Two arms hold a tall reflector board beside a studio stage, one above and one below, so that it can be turned by hand. Please design one arm for both places.

Datum: the vertical turning axis, at the face that looks toward the board.

- **Root plate:** 40 mm wide, 115 mm high, its face 298 mm from the axis and its centre 35 mm behind the datum face. Its two screws, 90 mm apart, have 14 mm heads that must stay reachable.
- **Pivot:** a flanged bush of 12 mm outside diameter, pressed in from the datum face. From the other side come a 16 mm washer, disc springs and a shoulder screw with a 13 mm head. Washer and springs bear 9.4 mm behind the datum face.

The board weighs 13 kg and rests on the lower arm. Indoors; 80 a year.

I saw the arm from 6061 aluminium bar. It is 40 mm wide like the root plate and, over most of its length, 40 mm high. Centred on the plate, it leaves 18 mm to each screw head.

The bar's near face then lies 15 mm behind the datum, so the pivot end keeps 15 mm more height over its last 76 mm. Cutting the step saves 0.4 kg against a bar of full height.

The lower arm carries 130 N at 298 mm. That is 39 N m and, over 10,700 mm³, 3.6 MPa. Strength would allow less; this section sags under 0.1 mm.

At the axis, a 12 mm bore takes the bush. An 18 mm counterbore from behind leaves a 9.4 mm web for washer and springs, and hides them and the screw. The arm is symmetrical side to side, so the same piece turned over serves the other end. It is welded to its root plate before coating.

CAD program (OpenSCAD, mm):

```openscad
// Reflector arm.

$fn = 96;
eps = 0.01;

PILLAR_Y = 2510;
PILLAR_D = 390;
PIVOT_Y = 3206;
ROOT_T = 8;
ARM_W = 40;
ARM_TIP = 20;
PAD_H = 15;
PAD_L = 76;
SHOULDER_L = 16;
BUSH_D = 12;
BUSH_FLANGE = 2;
PIVOT_BORE = 18;
WASHER_T = 1.6;
DISC_PACK = 3;
PIVOT_WEB = SHOULDER_L - BUSH_FLANGE - WASHER_T - DISC_PACK;

// A bore down from z = 0, with a lead-in.
module seat(d, depth, lead = 0.4) {
    rotate_extrude()
        polygon([
            [0, eps],
            [d / 2 + lead, eps],
            [d / 2 + lead, 0],
            [d / 2, -lead],
            [d / 2, -depth],
            [0, -depth]
        ]);
}

ARM_L = PIVOT_Y - PILLAR_Y - PILLAR_D - ROOT_T;

// The bush's seat, and the counterbore for washer, disc springs and screw.
module pivot(thickness) {
    seat(BUSH_D, thickness);
    translate([0, 0, -thickness - eps])
        cylinder(d = PIVOT_BORE, h = thickness - PIVOT_WEB + eps);
}

module reflector_arm() {
    difference() {
        rotate([90, 0, 0])
            linear_extrude(height = ARM_W, center = true)
                polygon([
                    [-ARM_L, -PAD_H - ARM_W],
                    [ARM_TIP, -PAD_H - ARM_W],
                    [ARM_TIP, 0],
                    [ARM_TIP - PAD_L, 0],
                    [ARM_TIP - PAD_L, -PAD_H],
                    [-ARM_L, -PAD_H]
                ]);
        pivot(PAD_H + ARM_W);
    }
}

reflector_arm();
```
